Link between a robot's wrist pitch joint and its rotating hand. Datum: pitch axis z, x toward the hand.

- Pitch shaft 17 mm, 5 × 5 × 45 mm key, peak 37 N m. The hub has z −28 to 20; above it stands a fixed housing, 50 mm across.
- At x 120 the hand's housing, 54 mm wide, z −28 to 53, bolts on: M3 at y ±22, z −25 and 50.
- Two gearmotors reach back from it: one with a 28 × 40 mm flange (40 along y) at z 32, to x 36; one 22 mm across at z 0, to x 80, with a 27 mm coil of lead behind it.
- Lid on the y −27 face: M3 at x 40, 70, 100, z −25 and 50. A grommet 15 mm across at x 22.5, z 4 stands 1.2 mm inward.
- On the lid a connector box: M3 at x 8, z −8 and 13.
- Cable clip: M3 at x 67, y −8.5 on face z −28.

Rain. Twenty a year.

Two motors and a coil of lead have to lie inside this link, so it is a box open on the lid's side and toward the hand. Both motors then slide in from the hand's end, and the leads can be laid with the lid off. I mill it from 6061-T6.

The outer walls are 6 mm, enough for M3 threads in their edges. The two at the step take no screws and are 3 mm. The far wall's inner face is at y 21, 1 mm clear of the 40 mm flange.

At the pitch axis the body steps down to z 20 and stays solid round the shaft. The step is cut back to x 26, which clears the fixed housing by 1 mm. The key stands 2 mm in the hub over about 40 mm of straight length. At 37 N m it presses with 37 / 0.0085 = 4.4 kN, or 54 MPa.

Shallow 2.5 mm pockets lighten the faces at z −28 and z 53. The rib between them keeps the full 6 mm for the clip's thread.

CAD program (FreeCAD, mm):

```python
"""Wrist body."""

import math
import FreeCAD as App
import Part
from FreeCAD import Vector

WRIST_SHAFT = 17
NOSE_D = 50
ROOT_Z = 20
BODY_R, BODY_Z, BODY_L, BODY_WALL, BODY_LID_T = 27, (-28, 53), 120, 6, 3.04
ROLL_CAP_X = 172
KEYS = {6: (2, 1.2, 1), 8: (2, 1.2, 1), 12: (4, 2.5, 1.8), 14: (5, 3, 2.3), 17: (5, 3, 2.3), 20: (6, 3.5, 2.8), 22: (6, 3.5, 2.8), 25: (8, 4, 3.3)}  # DIN 6885: width, shaft depth, hub depth
PITCH = {3: 0.5, 4: 0.7, 5: 0.8, 6: 1, 8: 1.25}
LEAD_IN = 0.5


def grid(ps, qs):
    return [(p, q) for p in ps for q in qs]


def both(a):
    return -a, a


def point(along, level, at):
    """A point from its level along an axis and its two other coordinates, in their order."""
    return Vector(*{"x": (level, *at), "y": (at[0], level, at[1]), "z": (*at, level)}[along])


def outline(points, along, level, r=0):
    """A closed polygon as a face; a third number rounds that corner."""
    ends = []
    for a, b, c in zip(points[-1:] + points[:-1], points, points[1:] + points[:1]):
        radius, corner = b[2] if len(b) > 2 else r, point(along, level, b[:2])
        back = (point(along, level, a[:2]) - corner).normalize()
        on = (point(along, level, c[:2]) - corner).normalize()
        half = back.getAngle(on) / 2
        run = radius / math.tan(half)
        middle = corner + (back + on).normalize() * (radius / math.sin(half) - radius)
        ends.append((corner + back * run, middle, corner + on * run))
    edges = []
    for (start, middle, end), following in zip(ends, ends[1:] + ends[:1]):
        if (end - start).Length > 1e-6:
            edges.append(Part.Arc(start, middle, end).toShape())
        if (following[0] - end).Length > 1e-6:
            edges.append(Part.LineSegment(end, following[0]).toShape())
    return Part.Face(Part.Wire(edges))


def prism(points, span, along="z", r=0):
    return outline(points, along, span[0], r).extrude(point(along, span[1] - span[0], (0, 0)))


def slab(x, y, z, r=0):
    """A box between limits, its edges along z rounded."""
    return prism([(x[0], y[0]), (x[1], y[0]), (x[1], y[1]), (x[0], y[1])], z, r=r)


def seat(d, mouth, floor):
    """A fitting bore with its lead-in."""
    return [
        Part.makeCylinder(d / 2, mouth - floor, Vector(0, 0, floor)),
        Part.makeCone(d / 2 - LEAD_IN, d / 2 + LEAD_IN, 2 * LEAD_IN, Vector(0, 0, mouth - 2 * LEAD_IN)),
    ]


def keyway(d, span, x=0):
    width, _, depth = KEYS[d]
    return slab((x, x + d / 2 + depth), both(width / 2), span)


class Screws:
    """A pattern of like screws. places: on the face under the heads; grip: from there to the tapped face; sink: counterbore."""

    def __init__(self, d, length, out, face, points, grip, sink=0):
        self.d = d
        self.places = [point(out[1], face, p) for p in points]
        self.inward = point(out[1], -int(out[0] + "1"), (0, 0))
        self.grip = grip
        self.reach = length + sink - grip


def thread_depth(s):
    return math.ceil(s.reach + 1.5 * PITCH[s.d])


def tapped(*patterns, through=0):
    """Threads at their major diameter, and the tap drill's hole below them; through: the wall that they pass."""
    holes = []
    for s in patterns:
        for p in s.places:
            start = p + s.inward * s.grip
            holes.append(Part.makeCylinder(s.d / 2, through or thread_depth(s), start, s.inward))
            if not through:
                drill = round(s.d - PITCH[s.d] + 0.01, 1)
                holes.append(Part.makeCylinder(drill / 2, thread_depth(s) + 2 * PITCH[s.d], start, s.inward))
    return holes


CLIP_T = 1.5
BODY_CLIP_SCREW = Screws(3, 6, "-z", BODY_Z[0] - CLIP_T, [(67, -8.5)], CLIP_T)
WALL_Z = (BODY_Z[0] + BODY_WALL / 2, BODY_Z[1] - BODY_WALL / 2)
LID_Y_OUT = -BODY_R - BODY_LID_T
BODY_LID_SCREWS = Screws(3, 10, "-y", LID_Y_OUT, grid((40, 70, 100), WALL_Z), BODY_LID_T)
ROLL_SCREWS = Screws(3, 60, "+x", ROLL_CAP_X, grid(both(22), WALL_Z), ROLL_CAP_X - BODY_L)
JUNCTION_Y = -62
GROMMET_ROOM = 17
LID_LEAD = (22.5, 4)
JUNCTION_SCREWS = Screws(3, 40, "-y", JUNCTION_Y, grid((8,), (-8, 13)), -JUNCTION_Y - BODY_R, 3.2)


def round_ended(r, end):
    return [(-r, -r, r), (end, -r), (end, r), (-r, r, r)]


step, low, high = NOSE_D / 2 + 1, BODY_Z[0] + BODY_WALL, BODY_Z[1] - BODY_WALL
body = prism(round_ended(BODY_R, BODY_L), BODY_Z)

cuts = [
    slab((-BODY_R - 1, step), both(BODY_R + 1), (ROOT_Z, BODY_Z[1] + 1)),  # room for the fixed housing
    prism([(20, low, 7), (BODY_L + 8, low), (BODY_L + 8, high), (step + 3, high, 7), (step + 3, ROOT_Z - 3), (20, ROOT_Z - 3, 7)], (-BODY_R, BODY_R - BODY_WALL), "y"),
]
for x in ((32, 62), (72, 102)):
    for z in BODY_Z:
        cuts.append(slab(x, (-13, 22), (z - 2.5, z + 2.5), 4.2))
cuts.append(Part.makeCylinder(GROMMET_ROOM / 2, 12, point("y", -BODY_R, LID_LEAD), Vector(0, 1, 0)))
cuts += seat(WRIST_SHAFT, ROOT_Z, BODY_Z[0])
cuts.append(keyway(WRIST_SHAFT, (BODY_Z[0], ROOT_Z)))
cuts += tapped(BODY_LID_SCREWS, ROLL_SCREWS, JUNCTION_SCREWS)
cuts += tapped(BODY_CLIP_SCREW, through=BODY_WALL)

for tool in cuts:
    body = body.cut(tool)

result = body.removeSplitter()
Part.show(result)
```
